- Carries one driven wheel of a small vehicle, with its gear motor. The motor must not turn, but must be free to follow the wheel's run-out.
- Datum: wheel axis at the motor's front face; z toward the wheel, y away from the mounting face.
- Motor: gearbox 12 (x) x 10 (y) x 9 long, then a 12 mm round can with flats 10 apart; 3 mm shaft. Stall torque 0.13 N m.
- Two bearings, 8 x 12 x 3.5, side by side from z 1.5 to 8.5.
- The wheel is a cup of 20 mm bore round them, its inner end at z -3; a rotating flange starts at z 9.
- Mounting face at y -8, on a flat with M3 clearance holes at x ±9.5, z -10.5. A foam pad there, z -17 to -9, pushes the motor toward +y.
- Wheel load 12 N at z 6. Half the blocks hang upside down.
- 600 a year.

Bearing seat and motor channel must share one axis, so both are cut in one block of 6061.

A 19 mm nose reaches into the wheel's cup with 0.5 mm to spare. It is bored 12.03 mm for the two bearings, which are glued. The load at z 6 falls between them. A 1.5 mm lip with an 11 mm hole backs the bearings and keeps the motor behind it.

The channel is 12.2 mm wide and open toward the mounting face, so the motor can slide in from the back, a little low. Its walls take the torque. Its top corners have a 2 mm radius, which the square gearbox cannot enter. A notch 9.2 mm long lets the gearbox rise there, and the corners behind it lock the motor lengthwise with 0.2 mm of play. The foam holds it up, so no screw ties it rigidly. A channel ceiling at y 5 would touch the flat on top of the motor's can, which leaves no room to follow the wheel's run-out toward +y. The ceiling therefore lies 0.2 mm higher, at y 5.2, with its 2 mm corners; the roof above is 1.3 mm thick, and the corners still lock the gearbox.

Two M3 holes, 10 mm deep, are tapped beside the channel.

CAD program (build123d, mm):

```python
"""Axle block."""

from build123d import *

M3 = 3
HOLE_DEPTH = 10
BEARING_PLAY = 0.03
PLAY = 0.2
MOTOR_W = 12
MOTOR_H = 10
MOTOR_GEARS = 9
AXLE_W, AXLE_SEAT, AXLE_TOP, AXLE_BACK, AXLE_FACE, AXLE_PITCH, CHANNEL_R = 25, 8, 6.5, -17, -4, 19, 2
AXLE_MID, NOSE_D, NOSE_WEB, NOSE_HOLE = (AXLE_BACK + AXLE_FACE) / 2, 19, 1.5, 11
NOTCH_Y, NOTCH_L = MOTOR_H / 2 - CHANNEL_R, MOTOR_GEARS + PLAY
RACE_OD = 12
RACE_W = 3.5
NOSE_L = NOSE_WEB + 2 * RACE_W
UP = (Align.CENTER, Align.CENTER, Align.MIN)

with BuildPart() as block:
    with Locations((0, (AXLE_TOP - AXLE_SEAT) / 2, AXLE_MID)):
        Box(AXLE_W, AXLE_TOP + AXLE_SEAT, AXLE_FACE - AXLE_BACK)
    with Locations((0, 0, AXLE_FACE)):
        Cylinder(NOSE_D / 2, NOSE_L - AXLE_FACE, align=UP)
    with BuildSketch():
        with Locations((0, MOTOR_H / 2 + PLAY)):  # room above the motor, which follows the wheel's run-out
            RectangleRounded(MOTOR_W + PLAY, NOSE_D, CHANNEL_R, align=(Align.CENTER, Align.MAX))
    extrude(amount=AXLE_BACK, mode=Mode.SUBTRACT)
    with Locations((0, NOTCH_Y, 0)):  # the gearbox rises into this notch, and the channel's round corners lock it there
        Box(AXLE_W, NOSE_D, NOTCH_L, align=(Align.CENTER, Align.MIN, Align.MAX), mode=Mode.SUBTRACT)
    with Locations((0, 0, NOSE_L)):
        CounterBoreHole(NOSE_HOLE / 2, (RACE_OD + BEARING_PLAY) / 2, 2 * RACE_W, NOSE_L)
    with Locations(Location((0, -AXLE_SEAT, AXLE_MID), (90, 0, 0))), GridLocations(AXLE_PITCH, 0, 2, 1):
        Hole(M3 / 2, HOLE_DEPTH)

result = block.part
```
